A coating machine has an exhausted gas tower above its worktop. This part closes the tower's right side and carries the two push buttons that run the lid hoist. The operator holds both throughout every lid movement.

The opening is 150 mm wide and 802 mm high, between two posts whose T-slots face it, centred 20 mm behind their outer faces. Measured from the opening's lower front corner, both buttons stand 90 mm to the rear, at heights of 140 and 440 mm. Each has a 22 mm threaded neck, a 30 mm shroud outside and a nut 27 mm across flats inside.

The buttons work at 24 V, and there is no mains in the tower. A gas line inside may leak silane, which can ignite in air. Panel screws are reached from inside, through the tower's rear door, and round each a slotted shim of 1 mm fills the gap between panel and post. Quantity: 25 a year.

Since silane may burn behind it, this panel is metal: 1.5 mm DC01 steel, laser-cut, folded and powder-coated.

The tray measures 148 × 800 mm, which leaves 1 mm all round in the opening. Its flanges are 30 mm deep. The two upright ones stand close on either side of the buttons and stiffen the face against the operator's push.

Two holes of 22.3 mm give the buttons' necks 0.3 mm of play. They are 300 mm apart and cut in the same laser run as the outline, so they need no drilling jig.

Each upright flange has two 5.5 mm holes, 60 mm from the panel's ends, for M5 screws into the posts' slots. The holes lie 19 mm behind the face, which itself sits 1 mm inside the posts, so they meet the slots' middle. No screw shows outside.

With only 24 V behind it, the panel needs no earth against shock. But its powder coat can insulate it from the posts, and a static spark from it could light leaked silane. So the lower flange has a 5 mm hole at its middle, 19 mm behind the face, for a pressed-in M5 stud. The stud points up into the tray and its head lies flush, as only 1 mm is free below the flange. Stud and metal round it are masked from the powder. The wiring's designer is asked for a 2.5 mm² wire from the stud to the machine's earth.

CAD program (CadQuery, mm):

```python
"""Tower side panel.

The origin is the middle of its outer face; x runs to the front, y up and z into the tower.
BUTTON_Y and BUTTON_Z count from the machine's front and from the floor.
"""

import cadquery as cq

CLEAR = {3: 3.4, 4: 4.5, 5: 5.5, 6: 6.6, 8: 9, 10: 11}
DEPTH = 760
HEIGHT = 1985
TOWER_DEPTH = 230
BAR = 40
HALF = BAR / 2
DECK_Z = 1085
DECK_T = 15
POST_CAP_T = 3
DECK_TOP = DECK_Z + DECK_T
TOWER_Y = DEPTH - TOWER_DEPTH
MID_Y = TOWER_Y + HALF
REAR_Y = DEPTH - HALF
BAY_Y = (MID_Y + REAR_Y) / 2
TOWER_POST_L = HEIGHT - POST_CAP_T - DECK_TOP
BAY_L = TOWER_DEPTH - 2 * BAR
SHEET = 1.5
PANEL_FLANGE = 30
PANEL_SINK = 1
PANEL_GAP = 1
BAY_PANEL_W = BAY_L - 2 * PANEL_GAP
TOWER_SIDE_PANEL = (BAY_PANEL_W, TOWER_POST_L - 2 * (BAR + PANEL_GAP), 2)
TOWER_MID_Z = DECK_TOP + TOWER_POST_L / 2
BUTTON_Y = 660
BUTTON_Z = (1280, 1580)
BUTTON_D = 22


def fold(across, thickness, width):
    """Sheet bent up at both ends of x, with inside radii of one thickness."""
    low = (True, True, False)
    inside = (
        cq.Workplane("XY", origin=(0, 0, thickness))
        .box(across - 2 * thickness, width, PANEL_FLANGE, centered=low)
        .edges("|Y and <Z")
        .fillet(thickness)
    )
    return (
        cq.Workplane("XY")
        .box(across, width, PANEL_FLANGE, centered=low)
        .edges("|Y and <Z")
        .fillet(2 * thickness)
        .cut(inside)
    )


def tray(width, height):
    """A sheet with its outer face on z = 0 and four flanges folded up; the corners are relieved."""
    relief = 4 * SHEET + 1
    sides = fold(width, SHEET, height - relief)
    ends = fold(height, SHEET, width - relief).rotate((0, 0, 0), (0, 0, 1), 90)
    return sides.union(ends)


def panel_fixings(panel):
    """Where the upright flanges meet the posts' slots: y along the slot, z up the flange."""
    width, height, rows = panel
    span = height - 120
    return [(span * (k / (rows - 1) - 0.5), HALF - PANEL_SINK) for k in range(rows)]


def panel_tray(panel):
    width, height, rows = panel
    fixings = (
        cq.Workplane("YZ")
        .pushPoints(panel_fixings(panel))
        .circle(CLEAR[5] / 2)
        .extrude(width / 2 + PANEL_GAP, both=True)
    )
    return tray(width, height).cut(fixings)


buttons = (
    cq.Workplane("XY")
    .pushPoints([(BAY_Y - BUTTON_Y, z - TOWER_MID_Z) for z in BUTTON_Z])
    .circle((BUTTON_D + 0.3) / 2)
    .extrude(SHEET)
)

# For a pressed-in M5 earth stud, in the middle of the lower flange; keep powder off the metal round it
earth_stud = (
    cq.Workplane("XZ", origin=(0, -TOWER_SIDE_PANEL[1] / 2, HALF - PANEL_SINK))
    .circle(5 / 2)
    .extrude(-SHEET)
)

result = panel_tray(TOWER_SIDE_PANEL).cut(buttons).cut(earth_stud)
```
